The base of a small robot arm ends in an open box at the rear. This part closes it and carries the supply sockets and backup cells. The datum is the middle of the base's sole; Y is sideways, Z up.

- The box's rear face lies 167 mm behind the datum, at X = -167. It is 156 mm wide between Z = 110 and 138, narrows to 94 mm at Z = 12, and arches to Z = 196.
- It has M4 threads at (±26, 179), (±71, 118) and (±46, 26).
- A connector plate, 124 × 66 mm, sits at Z = 92 with screws on 112 × 54 mm. Its two sockets, at Y = ±28, have 42 mm flanges behind it.
- A circuit board, 60 × 36 mm with holes on 52 × 28 mm, sits at Z = 140; its plugs are 7 mm high.
- Two cells, 14.5 mm in diameter and 25 mm long, stand upright at Y = ±9, Z = 43, under a clamp screwed at Y = ±23.
- A belt tensioner stands 10 mm out of the box near Z = 164.
- The cells are changed by the user. 150 a year.

One piece has to be lid, socket panel, board mount and cell holder. Printed in PA12 powder, all of that comes without a mould or extra brackets.

The cover is 38 mm deep with walls of about 4 mm, which leaves 34 mm inside. Board posts 6 mm high, the 1.6 mm board, its 7 mm plugs and the tensioner's 10 mm take about 25 mm of that, so they clear each other.

The opening for the sockets is 102 × 46 mm, 2 mm more than the two flanges all round. The connector plate will be removed in service, so its four bosses, 11 mm across, take brass M4 inserts. The board gets 2.3 mm holes for forming screws. The cell clamp can't have the same: the user undoes it at every change of cells, and threads cut in the PA12 would wear out. Its two holes are therefore 4 mm, for brass M3 inserts and M3 screws.

Each cell lies in a half-round cradle with a slot for its leads. The six cover screws sit in 26 mm scallops that open to the rim and are 10 mm deep, so the heads stay inside the outline.

The part in CadQuery (millimetres):

```python
"""Rear cover."""

import math
import cadquery as cq

COVER_WALL = 3
CLEARANCE = {3: 3.4, 4: 4.5, 5: 5.5, 6: 6.6, 8: 9}
INSERT = (5, 8)  # M4 heat-set insert: diameter, length
BOX_FACE, BOX_END, BOX_MIDDLE = -167, -205, 110
BOX_SECTION = [(0, 11), (47, 12), (71, 62), (78, 110), (78, 138), (74, 159), (63, 171), (33, 186), (0, 196)]  # half of the box's end view (Y, Z), from the bottom to the top
BOX_SCREWS = [(26, 179), (71, 118), (46, 26)]
BOX_SCREW_SEAT, BOX_SCALLOP = BOX_FACE - 28, 26
PANEL = (124, 66)
PANEL_Z = 92
PANEL_SCREWS = (112, 54)
BOARD_HOLES = (52, 28)
BOARD_Z = 140
BOARD_X = BOX_END + 10
CELL, CELL_Z, CELL_Y = (14.5, 25), 43, 9  # two 1/2 AA cells


def station(x):
    """The plane along the arm at x; its sketches are drawn in Y and Z."""
    return cq.Workplane("YZ", origin=(x, 0, 0))


def corners(a, b):
    return [(a / 2, b / 2), (-a / 2, b / 2), (-a / 2, -b / 2), (a / 2, -b / 2)]


def rounded(width, height, z, r, x0, x1):
    """A block with rounded corners about (0, z) of the end view, from x0 to x1."""
    return station(x0).center(0, z).rect(width, height).extrude(x1 - x0).edges("|X").fillet(r)


def rods(spots, d, x0, x1):
    """Round rods along the arm, from x0 to x1."""
    return station(x0).pushPoints(spots).circle(d / 2).extrude(x1 - x0)


BOX_BOLTS = [(s * y, z) for y, z in BOX_SCREWS for s in (1, -1)]
PANEL_BOLTS = [(y, PANEL_Z + z) for y, z in corners(*PANEL_SCREWS)]
BOARD_BOLTS = [(y, BOARD_Z + z) for y, z in corners(*BOARD_HOLES)]
CELL_X = BOX_END + 4 + CELL[0] / 2 + 0.25
CLAMP_X = CELL_X + CELL[0] / 2 + 0.25
CLAMP_BOLTS = [(s * (CELL_Y + 14), CELL_Z) for s in (1, -1)]


def box_section(x, size=1.0):
    """End view of the rear box at x, scaled about its middle."""
    p = [(y * size, BOX_MIDDLE + (z - BOX_MIDDLE) * size) for y, z in BOX_SECTION]
    q = [(-y, z) for y, z in p]
    return (
        station(x)
        .moveTo(*p[0])
        .lineTo(*p[1])
        .threePointArc(p[2], p[3])
        .lineTo(*p[4])
        .threePointArc(p[5], p[6])
        .threePointArc(p[7], p[8])
        .threePointArc(q[7], q[6])
        .threePointArc(q[5], q[4])
        .lineTo(*q[3])
        .threePointArc(q[2], q[1])
        .close()
    )


def outward(y, z, by):
    """A point of the rear box's end view, moved away from its middle."""
    length = math.hypot(y, z - BOX_MIDDLE)
    return y + y / length * by, z + (z - BOX_MIDDLE) / length * by


inside = BOX_END + 4
sections = [box_section(x, size).val() for x, size in ((BOX_FACE, 1), (inside, 0.995), (BOX_END, 0.97))]
outer = cq.Workplane(obj=cq.Solid.makeLoft(sections, True))
scallops = [outward(y, z, BOX_SCALLOP / 2 - 5) for y, z in BOX_BOLTS]

cover = (
    outer
    .cut(box_section(inside, 0.95).extrude(BOX_FACE + 1 - inside))
    .union(rods(scallops, BOX_SCALLOP + 2 * COVER_WALL, BOX_FACE, BOX_END))
    .intersect(outer)
    .cut(rods(scallops, BOX_SCALLOP, BOX_END, BOX_SCREW_SEAT))
    .cut(rods(BOX_BOLTS, CLEARANCE[4], BOX_FACE, BOX_END))
    .cut(rounded(PANEL[0] - 22, 46, PANEL_Z, 6, BOX_END - 1, inside + 1))
    .union(rods(PANEL_BOLTS, 11, BOX_END, BOX_END + 13))
    .cut(rods(PANEL_BOLTS, INSERT[0], BOX_END, BOX_END + INSERT[1] + 2))
    .union(rods(BOARD_BOLTS, 7, BOARD_X, inside - 1))
    .cut(rods(BOARD_BOLTS, 2.3, BOARD_X, BOARD_X - 8.5))
    .union(rounded(2 * (CELL_Y + 19), 30, CELL_Z, 3, inside - 1, CLAMP_X))  # cradle of the cells
)
for y in (CELL_Y, -CELL_Y):
    cell = (
        cq.Workplane("XY", origin=(CELL_X + 10, y, CELL_Z - CELL[1] / 2 - 0.3))
        .slot2D(20 + CELL[0] + 0.5, CELL[0] + 0.5)
        .extrude(CELL[1] + 0.6)
    )
    leads = cq.Workplane("XY", origin=(CELL_X - 2, y, CELL_Z)).box(22, 4, 20, centered=(False, True, False))  # way of the leads
    cover = cover.cut(cell).cut(leads)
cover = cover.cut(rods(CLAMP_BOLTS, 4, CLAMP_X, CLAMP_X - 10))  # for M3 heat-set inserts

result = cover
```
